- Keeps the coil ends off the steel at each end of a motor's rotor core, and keeps the slot liners from sliding out. The same piece should fit both ends.
- Core: 16.8 mm across, three teeth 3.4 mm wide at 120°; their shoes begin 6.7 mm from the axis, and the slot floors lie 2.6 mm from it.
- Pegs on one of the core's two end faces: 1.02 mm across, 0.2 mm high, one on each tooth at radius 5.5 mm.
- Slot liners: 0.2 mm thick, ending flush with the core.
- Shaft: up to 2.15 mm.
- Commutator: three pegs in line with the teeth, 0.8 mm wide, reaching 2.0 mm from the axis, must pass through to the core.
- Coils wound tightly over it, out to 6.3 mm from the axis. They run hot, so it must not feed a flame.
- 100,000 a year.

The wire is wound over this piece under tension, so it must support the coil exactly where the liners do. I give it the core's outline with each tooth 0.2 mm wider per side, 3.8 mm in all, level with the liners. The plate is 0.6 mm thick.

Three lips reach 1.5 mm into the slots, just inside the liners, and the plate covers the liners' ends. On each tooth a guard, 1.2 mm high, stands at 6.33 mm from the axis and keeps the end turns off the shoes.

Shallow recesses, 1.2 mm across and 0.25 mm deep, clear the core's pegs, so the plate lies flat. The bore is 2.2 mm, and grooves of 0.9 mm at all three teeth let the commutator's pegs through. With everything repeated at 120°, one mould serves both ends.

It is injection-moulded in flame-retardant polyamide and parted on its outer face.

The part in FreeCAD (millimetres):

```python
"""Core insulator. It lies on the core at z = 0 and shuts the liners in. Its lips reach into the slots, and its guards keep the end turns off the shoes."""

import math
import FreeCAD as App
import Part
from FreeCAD import Vector

CORE_D = 16.8
POLES = (0, 120, 240)
SLOTS = [pole + 60 for pole in POLES]
TOOTH_W, SLOT_FLOOR, SHOE_TIP_R, SHOE_TIP_ANGLE, SLOT_CORNER_R = 3.4, 2.6, 0.9, 45, 0.3
INTERLOCK_D = 1
INTERLOCK_H = 0.2
INTERLOCK_R = 5.5
KEY_W, KEY_REACH, KEY_PLAY = 0.9, 2.1, 0.1
LINER_T = 0.2
INSULATOR_T, INSULATOR_BORE, INSULATOR_SHOE_X = 0.6, 2.2, 6.33
LIP_W, LIP_T, LIP_L = 1, 0.6, 1.5
GUARD_T, GUARD_H = 0.6, 1.2


def polar(radius, degrees):
    return Vector(radius * math.cos(math.radians(degrees)), radius * math.sin(math.radians(degrees)), 0)


def turned(point, degrees):
    return App.Rotation(Vector(0, 0, 1), degrees).multVec(point)


def around(radius, angles, z=0):
    """Places on a circle, each with its x pointing outward."""
    return [App.Placement(polar(radius, angle) + Vector(0, 0, z), App.Rotation(Vector(0, 0, 1), angle)) for angle in angles]


def boxes(places, length, width, height):
    """Boxes that start at their places and reach outward and up."""
    box = Part.makeBox(length, width, height, Vector(0, -width / 2, 0))
    return [box.transformed(place.toMatrix()) for place in places]


def slot_side(cover, shoe_x):
    """The points from the slot's floor to the shoe's tip, beside the tooth on +x; cover is what lies on the iron."""
    half_w, r = TOOTH_W / 2 + cover, CORE_D / 2 - cover
    centre = polar(r - SHOE_TIP_R, SHOE_TIP_ANGLE)
    root = Vector((SLOT_FLOOR + cover - half_w * math.sin(math.radians(60))) * 2, half_w, 0)
    neck = Vector(shoe_x, half_w, 0)
    reach = neck - centre
    tangent_angle = math.degrees(math.atan2(reach.y, reach.x) - math.acos(SHOE_TIP_R / reach.Length))
    tangent = centre + polar(SHOE_TIP_R, tangent_angle)
    tip = centre + polar(SHOE_TIP_R, (tangent_angle + 360 + SHOE_TIP_ANGLE) / 2)
    return root, neck, tangent, tip, polar(r, SHOE_TIP_ANGLE)


def core_plate(root, neck, tangent, tip, rim, thickness):
    """Three teeth with round-tipped shoes, one of them on +x."""
    edges = []
    corners = []
    for pole in POLES:
        def at(point, side=1, turn=0):
            return turned(Vector(point.x, side * point.y, 0), pole + turn)

        edges += [
            Part.LineSegment(at(root, -1), at(neck, -1)).toShape(),
            Part.LineSegment(at(neck, -1), at(tangent, -1)).toShape(),
            Part.Arc(at(tangent, -1), at(tip, -1), at(rim, -1)).toShape(),
            Part.Arc(at(rim, -1), polar(rim.Length, pole), at(rim)).toShape(),
            Part.Arc(at(rim), at(tip), at(tangent)).toShape(),
            Part.LineSegment(at(tangent), at(neck)).toShape(),
            Part.LineSegment(at(neck), at(root)).toShape(),
            Part.LineSegment(at(root), at(root, -1, POLES[1])).toShape(),
        ]
        corners += [at(point, side) + Vector(0, 0, thickness / 2) for point in (neck, root) for side in (1, -1)]
    plate = Part.Face(Part.Wire(edges)).extrude(Vector(0, 0, thickness))
    corner_edges = [e for e in plate.Edges if any(e.CenterOfMass.distanceToPoint(corner) < 0.01 for corner in corners)]
    return plate.makeFillet(SLOT_CORNER_R, corner_edges)


floor = SLOT_FLOOR + LINER_T
insulator = core_plate(*slot_side(LINER_T, INSULATOR_SHOE_X), INSULATOR_T)

lips = boxes(around(floor + KEY_PLAY / 2, SLOTS, -LIP_L), LIP_T, LIP_W, LIP_L + INSULATOR_T)
lip_roots = boxes(around(floor - KEY_PLAY, SLOTS), LIP_T, LIP_W, INSULATOR_T)
guards = boxes(around(INSULATOR_SHOE_X, POLES, INSULATOR_T), GUARD_T, TOOTH_W + 2 * LINER_T, GUARD_H)
insulator = insulator.multiFuse(lips + lip_roots + guards).removeSplitter()

for place in around(INTERLOCK_R, POLES):
    insulator = insulator.cut(Part.makeCylinder(INTERLOCK_D / 2 + KEY_PLAY, INTERLOCK_H + KEY_PLAY / 2, place.Base))
insulator = insulator.cut(Part.makeCylinder(INSULATOR_BORE / 2, INSULATOR_T + 2, Vector(0, 0, -1)))
for groove in boxes(around(0, POLES, -1), KEY_REACH, KEY_W, INSULATOR_T + 2):
    insulator = insulator.cut(groove)

result = insulator.removeSplitter()
Part.show(result)
```
